Small rollers line the inside of a reducer's housing, 58 to a unit, 23,200 a year. Each lies in an open groove of 10 mm diameter, ground in iron, and must turn freely there.

Measured from the groove's lower end, flat bearing rings close it at 0 and at 43 mm. Two hardened discs roll past on the open side, each touching over 20.6 mm of the length. For a moment a disc may press with about 9 kN.

The pins slide in from above during assembly, greased, past the groove's mouth. Any difference in diameter within one set shows up as lost motion at the robot's arm, which may be 1 arcmin in all.

At 9,000 / 20.6 = 437 N/mm the contact is that of a roller bearing, so the pin is made like a bearing roller: 100Cr6 headed from wire, hardened through and ground all over. With 23,200 a year, heading wastes almost no steel.

The diameter is 9.99 mm. That leaves 0.01 mm in the groove, enough for a grease film, while a looser pin would add lost motion. All pins of one unit come from the same grinding lot, so that they share the load.

The length is 42.8 mm, which leaves 0.2 mm between the closing rings; the pin cannot jam or wander. Both ends have 0.5 mm chamfers that help it into the groove. It is a plain cylinder and fits either way up.

The model, in CadQuery:

```python
"""Ring pin."""

import cadquery as cq

BREAK = 0.5  # lead-in chamfer of small bores and pieces
PIN_D = 10  # the groove's size
PIN_PLAY = 0.01  # the pins turn in their ground grooves
PIN_END_PLAY = 0.2
ROOM_H = 43  # the room of the two discs

result = (
    cq.Workplane("XY")
    .circle((PIN_D - PIN_PLAY) / 2)
    .extrude(ROOM_H - PIN_END_PLAY)
    .edges("%CIRCLE")
    .chamfer(BREAK)
)
```
